- Purpose: hold one end of two battery modules in a steel case, and spread the case's hold-down bolts. 100 a year.
- Datum: x from the inner face of the case's end plate, y from the case's middle.
- It stands on the case's 3 mm floor (S235). Front and back walls have inner faces at y ±251, with a 3 mm bend radius at the floor.
- Module feet, 8 thick, cover x 21 to 46, with M8 screws at x 33, y ±35 and ±155. Module bodies begin at x 46.
- Hold-down bolts: M10 through floor and deck at x 35, y ±215, heads on this part.
- Load: 41 kg of the modules, jolted at 3 g, 1.2 kN. The screws are driven from above; nothing can be reached below.

The 3 mm floor is too thin for an M8 thread, and a nut below can't be reached. So the screws need a thick strip to bite in. It is cut by laser from 12 mm S235 and welded to the floor, which is the same steel.

An M8 × 16 screw through the 8 mm foot enters 8 mm, a full diameter, and still ends above the floor. The 1.2 kN is shared by four screws, 300 N each.

The strip is 50 mm wide, from x 6 to 56. It carries the whole foot and the first 10 mm of the module's body, and keeps 6 mm off the end plate for the weld. At 470 mm long it ends 16 mm short of each wall, clear of the bends.

Two 11 mm holes let the M10 bolts through. Under their heads the strip presses on the floor over a wide area, so the thin sheet doesn't dish. Powder coated with the case.

The part in build123d (millimetres):

```python
"""Narrow battery rail. The origin is the middle of the case, on the underside of its floor; z is up, and the end plate's inner face, the brief's x 0, lies at x -363."""

import math
from build123d import *

SIDES = (1, -1)
SHEET = 3
THICK = 12
CLEAR = {3: 3.4, 4: 4.5, 5: 5.5, 6: 6.6, 8: 9, 10: 11, 12: 13.5}
REAR_Y = 305
DECK_Z = 635
BATTERY_LENGTH = 520
BATTERY_Y = REAR_Y - BATTERY_LENGTH / 2
MODULE_X, MODULE_Y, MODULE_PITCH = -25, 95, (610, 120)
RAIL_X, RAIL_LENGTH, HOLD_DOWN, BMS_X, BMS_PITCH = ((-357, -307), (237, 357)), 470, (656, 430), 318, 270


def plan_view(z):
    return Plane.XY.offset(z)


def corners_of(pitch):
    return [(sx * pitch[0] / 2, sy * pitch[1] / 2) for sx in SIDES for sy in SIDES]


def pair_of(pitch):
    return [(s * pitch / 2, 0) for s in SIDES]


def over(place, points, z=0):
    """Screw places on a piece, heads toward its +z."""
    return [place * Pos(x, y, z) for x, y in points]


class Outline(BaseSketchObject):
    """A polygon; a corner (x, y, r) is rounded."""

    def __init__(self, *corners, mode=Mode.ADD):
        points, bends = [Vector(*c[:2]) for c in corners], []
        for corner, before, here, after in zip(corners, points[-1:] + points, points, points[1:] + points):
            u, v, r = (before - here).normalized(), (after - here).normalized(), sum(corner[2:])
            half = math.radians(u.get_angle(v)) / 2
            bends.append((here + u * (r / math.tan(half)), here + (u + v).normalized() * (r / math.sin(half) - r), here + v * (r / math.tan(half))) if r else (here,))
        edges = [Edge.make_three_point_arc(*b) for b in bends if len(b) == 3]
        edges += [Edge.make_line(a[-1], b[0]) for a, b in zip(bends, bends[1:] + bends) if (a[-1] - b[0]).length > 1e-6]
        super().__init__(Face(Wire.combine(edges)[0]), mode=mode)


class Panel(Outline):
    """A rectangle between two pairs of edges."""

    def __init__(self, u0, u1, v0, v1, r=0, mode=Mode.ADD):
        super().__init__((u0, v0, r), (u1, v0, r), (u1, v1, r), (u0, v1, r), mode=mode)


def holes(places, d, depth=THICK + 1):
    with Locations(*places):
        Hole(d / 2, depth)


BATTERY = Pos(0, BATTERY_Y, DECK_Z)
RAIL_TOP = SHEET + THICK
MODULES = [BATTERY * Pos(MODULE_X, 0, RAIL_TOP) * Rot(0, 0, turn) * Pos(0, MODULE_Y) for turn in (0, 180)]  # head to tail, so that a short link puts them in series
BMS = BATTERY * Pos(BMS_X, 0, RAIL_TOP) * Rot(0, 0, 90)
MODULE_SCREWS = [*(p for module in MODULES for p in over(module, corners_of(MODULE_PITCH), 8)), *over(BMS, pair_of(BMS_PITCH), 8)]
BATTERY_BOLTS = over(BATTERY, corners_of(HOLD_DOWN), RAIL_TOP)


def seen_from(place, places):
    return [place.inverse() * p for p in places]


def battery_rail(x0, x1):
    mine = lambda places: [p for p in seen_from(BATTERY, places) if x0 < p.position.X < x1]
    with BuildPart() as rail:
        with BuildSketch(plan_view(SHEET)):
            Panel(x0, x1, -RAIL_LENGTH / 2, RAIL_LENGTH / 2, 5)
        extrude(amount=THICK)
        holes(mine(BATTERY_BOLTS), CLEAR[10], 2 * THICK)
        holes(mine(MODULE_SCREWS), 8, 2 * THICK)
    return rail.part


here = Location()

result = battery_rail(*RAIL_X[0])
```
